Cleaning staff must be able to snap a sweeper's side brush on from below, by feel. The disc joins the brush to a motor hub with a flat 56 mm flange, a central spigot 20 mm across and 8 mm long with a magnet in its end, and two 6 mm pins that stand out 5 mm, opposite each other on a 22 mm radius. Against the magnet goes a steel keeper, 20 × 5 mm, held by an M4 screw. A polypropylene bristle ring, 162 mm across, has to be joined permanently to the disc, with its top 12 mm below the flange. Torque peaks at 8 N m. 3,000 discs a year.

Because the bristle ring is polypropylene, I mould the disc in PP as well: the two can then be spin-welded. The disc is a shallow cap 168 mm across and 16 mm high, with a wall of about 3 mm; its skirt takes the ring in a 162 mm bore.

For fitting by feel, a funnel 28 mm wide leads the spigot into a central cup, whose floor holds the keeper 13 mm down. The pins have six holes to choose from, so a twist of less than 60° always finds a pair. Each hole opens in a cone 11.4 mm wide.

At 8 N m each pin pushes with 8 / (2 × 0.022) = 182 N. Bosses under the holes make them 6 mm deep. The pin bears on the straight 3 mm below the cone, which gives 182 / (3 × 6) = 10 MPa.

CAD program (CadQuery, mm):

```python
"""Brush disc."""

import math
import cadquery as cq

CLEAR = {3: 3.4, 4: 4.5, 5: 5.5, 6: 6.6, 8: 9}  # clearance holes


def tan(degrees):
    return math.tan(math.radians(degrees))


def polar(radius, degrees):
    return radius * math.cos(math.radians(degrees)), radius * math.sin(math.radians(degrees))


BRACKET_T = 5
BRUSH_PIN_R = 22


def turned(points):
    """A body of revolution about z from corners (r, z) or (r, z, radius)."""
    corners = [p[:2] for p in points]
    profile = cq.Sketch().polygon(corners + corners[:1])
    for p in points:
        if len(p) > 2:
            corner = cq.selectors.NearestToPointSelector((p[0], p[1], 0))
            profile = profile.reset().vertices(corner).fillet(p[2])
    return cq.Workplane("XZ").placeSketch(profile.reset()).revolve(360, (0, 0, 0), (0, 1, 0))


BRUSH_HUB_PROFILE = [(9, -8), (10, -6.5), (10, 0), (27.5, 0), (28, 0.5), (28, 4.5), (27.5, 5), (11, 5), (11, 35.5), (10.5, 36)]
DISC_R, DISC_WALL, KEEPER_D = 84, 3, 20
KEEPER_SEAT = BRUSH_HUB_PROFILE[0][1] - BRACKET_T
DISC_BORE = [(DISC_R - DISC_WALL + 0.1, KEEPER_SEAT - DISC_WALL), (DISC_R - DISC_WALL, -12)]


def brush_disc():
    """A funnel leads the hub's spigot in, and any two opposite holes of the six coned ones take its pins."""
    pins = cq.Workplane("XY").pushPoints([polar(BRUSH_PIN_R, 30 + 60 * k) for k in range(6)])
    outside = turned([
        (0, -30),
        (DISC_R + 0.3, -30),
        (DISC_R - 0.2, -6, 4),
        (48, 0, 20),
        (14, 0),
        (10.4, -3),
        (KEEPER_D / 2 + 0.2, KEEPER_SEAT),
        (0, KEEPER_SEAT),
    ])
    room = turned([
        (0, -60),
        (140, -60),
        (140, KEEPER_SEAT - DISC_WALL),
        *DISC_BORE,
        (DISC_R - DISC_WALL - 0.2, -8.6, 1),
        (48, -DISC_WALL, 17),
        (15, -DISC_WALL),
        (13.3, -4.5),
        (13, KEEPER_SEAT - DISC_WALL, 1),
        (0, KEEPER_SEAT - DISC_WALL),
    ])
    pin_hole = turned([(0, -7), (3.2, -7), (3.3, -2), (6.9, 1), (0, 1)]).val()
    pin_boss = cq.Solid.makeCone(11.4 / 2, 11.4 / 2 + 5 * tan(2), 5, cq.Vector(0, 0, -6))
    screw_hole = cq.Workplane("XY", origin=(0, 0, KEEPER_SEAT - 4)).circle(CLEAR[4] / 2).extrude(5)

    room = room.cut(pins.eachpoint(lambda loc: pin_boss.moved(loc)))
    return (
        outside
        .cut(screw_hole)
        .cut(pins.eachpoint(lambda loc: pin_hole.moved(loc)))
        .cut(room)
    )


result = brush_disc()
```
